The hollow foot of a table-mounted robot needs closing from below, to keep dust off the wiring and fingers off the contacts before it is bolted down. The underside has a recess 118 mm across and 4 mm deep round a 100 mm opening. In its floor are four M3 threads on a 109 mm circle, a quarter turn apart. Nothing may stand out of the recess, since the foot sits flat on the table. It carries no load beyond handling. 300 a year.

With no load to carry and a flat floor to lie on, a plain disc does the job. I laser cut it from 5052 sheet and tumble the edges; no bend or machining is needed.

The 4 mm recess sets the thickness. A button-head M3 stands 1.65 mm high, so 1.52 mm sheet brings the stack to 3.17 mm and leaves 0.8 mm above the table. At 117 mm across, the disc drops into the recess with half a millimetre all round and rests on the ledge outside the 100 mm opening. The four holes are 3.4 mm, with 2.3 mm of metal left to the edge.

The model, in CadQuery:

```python
"""Base cover."""

import cadquery as cq
import math

CLEARANCE = {2.5: 2.7, 3: 3.4, 4: 4.5, 6: 6.6, 8: 9}
COVER_D = 117
COVER_SHEET = 1.52
COVER_PCD = 109
COVER_ANGLES = (20, 110, 200, 290)


def polar(r, angle, z=0):
    return r * math.cos(math.radians(angle)), r * math.sin(math.radians(angle)), z


cover = (
    cq.Workplane("XY")
    .circle(COVER_D / 2)
    .pushPoints([polar(COVER_PCD / 2, a) for a in COVER_ANGLES])
    .circle(CLEARANCE[3] / 2)
    .extrude(COVER_SHEET)
)

result = cover
```
